The oil in a diffusion pump stands 19 mm above the boiler's floor when cold and about 33 mm in operation, and both levels must be seen through a side window, which this part joins to the body: 220 mm bore, 4 mm wall, with a 30.2 mm hole centred 24 mm above the floor. A 76 mm cap with a 52 mm bore closes on it metal to metal, by four M5 studs on a 62 mm circle with their nuts toward the pump; 35.5 mm outward of that joint lies the inner face of a glass, 48 x 8 ±0.2 mm, sealed by an FKM O-ring of 32.69 x 5.33 mm at 20 to 30% squeeze. Inside are vacuum and silicone oil at up to 240 °C, the 50 mm long cap must end within 225 mm of the pump's axis, and 300 a year are wanted.

A 25 mm bore shows the oil from 11.5 to 36.5 mm above the floor, which takes in both levels. The part is round throughout, so I turn it from 304, which stands the hot oil and welds to the body. A 30 mm spigot, as long as the wall is thick, enters the hole.

The ring's seat lies 31.45 mm beyond the joint with the cap. That leaves 4.05 mm for a 5.33 mm cord, a squeeze of 24%, or 20 to 28% over the glass's tolerance. Seat and stop face are cut in one chucking, because their distance sets the squeeze. A 32.7 mm rim inside the ring keeps the vacuum from drawing it inward, and ends 1 mm short of the glass.

The 51.8 mm nose centres the cap. The 76 mm flange starts 18 mm from the body, which leaves room for nuts and stud ends.

The ring sits 70 mm from the bore, since FKM would not last at 240 °C. Its temperature there is to be measured.

The model, in CadQuery:

```python
"""Sight neck; z runs outward along its axis, from 0 at the body's bore."""

import cadquery as cq

EDGE = 0.5  # half the flange's chamfer
WALL = 4
SIGHT_D = 76
NECK_D = 34
NECK_L = 22
NECK_FLANGE = 17
CAP_L = 50
SIGHT_PCD = 62
SIGHT_STUDS = 4
M5_CLEAR = 5.5
NECK_BORE = 25
NECK_SPIGOT = 30
NOSE_D = 51.8
CAP_LIP = 5
GLASS_T = 8
GASKET_T = 1.5
GLAND_H, SPIGOT_D, SPIGOT_H = 4.05, 32.7, 3  # seat of the window's O-ring
CAP_AT = NECK_L + NECK_FLANGE
GLASS_AT = CAP_AT + CAP_L - CAP_LIP - GASKET_T - GLASS_T
NOSE_AT = GLASS_AT - GLAND_H


def bolt_circle(wp, pcd, count):
    """Holes that straddle the centre lines."""
    return wp.polarArray(pcd / 2, 180 / count, 360, count)


# flange
part = (
    cq.Workplane("XY", origin=(0, 0, NECK_L))
    .circle(SIGHT_D / 2)
    .extrude(NECK_FLANGE)
    .edges("%CIRCLE")
    .chamfer(2 * EDGE)
)

# nose and window seat above, neck and spigot below
part = (
    part.faces(">Z").workplane().circle(NOSE_D / 2).extrude(NOSE_AT - CAP_AT)
    .faces(">Z").workplane().circle(SPIGOT_D / 2).extrude(SPIGOT_H)
    .faces("<Z").workplane().circle(NECK_D / 2).extrude(NECK_L - WALL)
    .faces("<Z").workplane().circle(NECK_SPIGOT / 2).extrude(WALL)
)

# bore and stud holes
part = part.faces("<Z").workplane().hole(NECK_BORE)
part = bolt_circle(part.faces("<Z").workplane(), SIGHT_PCD, SIGHT_STUDS).hole(M5_CLEAR)

result = part
```
